An oven's fan motor needs a mount behind the oven's sheet metal shell, 800 a year. The shell is 336 mm wide. Each side has two M4 threads, 18 mm forward of its rear face and 42 mm above and below the fan's axis. The motor weighs 1.9 kg, runs on 230 V 50 Hz mains and turns at 1,300 rpm; its body is 96 mm in diameter and passes through the mount. Its four ears take M5 screws on a 112 mm circle and must bear on a plane 40 mm behind the shell's rear face. Heater terminals above and exhaust ducts below leave 63 mm each way from the axis. The shell is warm, and the motor must be changeable from behind.

The motor has to hang clear of the warm shell without shaking, so I bridge the shell from side to side. The bridge is one piece of 2 mm galvanised sheet, laser cut and bent: 340 mm wide, 120 mm high and 70 mm deep. Its sides lap the shell by 30 mm and leave air between face and shell.

The 97 mm motor hole leaves just 11.5 mm of face above and below. Flat, those two strips would have a second moment of about 15 mm⁴. Lips 20 mm deep along both edges would raise it to about 4,800 mm⁴, and I estimate the first resonance near 100 Hz with them. That is well above the 22 Hz from the fan, but on 50 Hz mains the motor also hums at 100 Hz, and the bridge could ring with it. So the lips are 30 mm deep. That gives about 14,700 mm⁴, three times as much, and lifts the estimate by the root of that, to some 175 Hz; this is to be tested. The lips don't stiffen the flat sides, so the test must cover sideways sway too. Between lips and shell 10 mm of air remain.

Four clinch nuts M5 on the front face let the motor's screws go in from behind. The height of 120 mm keeps 3 mm to terminals and ducts.

The part in CadQuery (millimetres):

```python
"""Motor bracket. A lipped bridge from side to side of the shell. +Y points to the rear: the shell's rear face is at y = 302, and the fan's axis at x = 0, z = 20.
With the motor its first resonance in bending is estimated near 175 Hz, clear of the fan's 22 and of the motor's hum at 100"""

import math
import cadquery as cq

CLEAR = {2: 2.4, 2.5: 2.9, 3: 3.4, 4: 4.5, 5: 5.5}  # clearance holes
CLINCH = {3: (4.2, 6.3, 1.5), 4: (5.4, 7.9, 2), 5: (6.4, 8.7, 2)}  # shank, body, height
SHELL = 168
SHELL_DEEP = 302
FAN_Z = 20
FAN_MOTOR_Y = SHELL_DEEP + 40
FAN_MOTOR_PCD = 112
BRIDGE_HALF, BRIDGE_T, BRIDGE_LIP = 60, 2, 30  # lips of 20 would let it ring with the motor's hum
BEND = 2 * BRIDGE_T  # outside radius


def block(x, y, z, rear=FAN_MOTOR_Y):
    """A box about the fan's axis, with its rear face at y = rear."""
    return cq.Workplane("XY", origin=(0, rear - y / 2, FAN_Z)).box(x, y, z)


width, height = 2 * (SHELL + BRIDGE_T), 2 * BRIDGE_HALF
side_height = height - 2 * (BEND + BRIDGE_T)
side_deep = FAN_MOTOR_Y - (SHELL_DEEP - 30)
lip_width = 2 * (SHELL - 4)

plate = block(width - 2 * BEND, BRIDGE_T, height - 2 * BEND)

# the sides, which are screwed to the shell
sides = (
    block(width, side_deep, side_height)
    .edges("|Z and >Y").fillet(BEND)
    .cut(
        block(width - 2 * BRIDGE_T, side_deep, side_height, FAN_MOTOR_Y - BRIDGE_T)
        .edges("|Z and >Y").fillet(BEND - BRIDGE_T)
    )
)

# the stiffening lips, below and above
lips = (
    block(lip_width, BRIDGE_LIP, height)
    .edges("|X and >Y").fillet(BEND)
    .cut(
        block(lip_width, BRIDGE_LIP, height - 2 * BRIDGE_T, FAN_MOTOR_Y - BRIDGE_T)
        .edges("|X and >Y").fillet(BEND - BRIDGE_T)
    )
)

rear = cq.Workplane("ZX", origin=(0, FAN_MOTOR_Y, FAN_Z))
flank = cq.Workplane("YZ", origin=(SHELL + BRIDGE_T, SHELL_DEEP - 18, FAN_Z))
fan_pitch = FAN_MOTOR_PCD / math.sqrt(2)

bracket = (
    plate.union(sides).union(lips)
    .copyWorkplane(rear).hole(97, 6)
    .copyWorkplane(rear).rarray(fan_pitch, fan_pitch, 2, 2).hole(CLINCH[5][0], 6)
    .copyWorkplane(flank).pushPoints([(0, -42), (0, 42)]).hole(CLEAR[4])
)

result = bracket
```
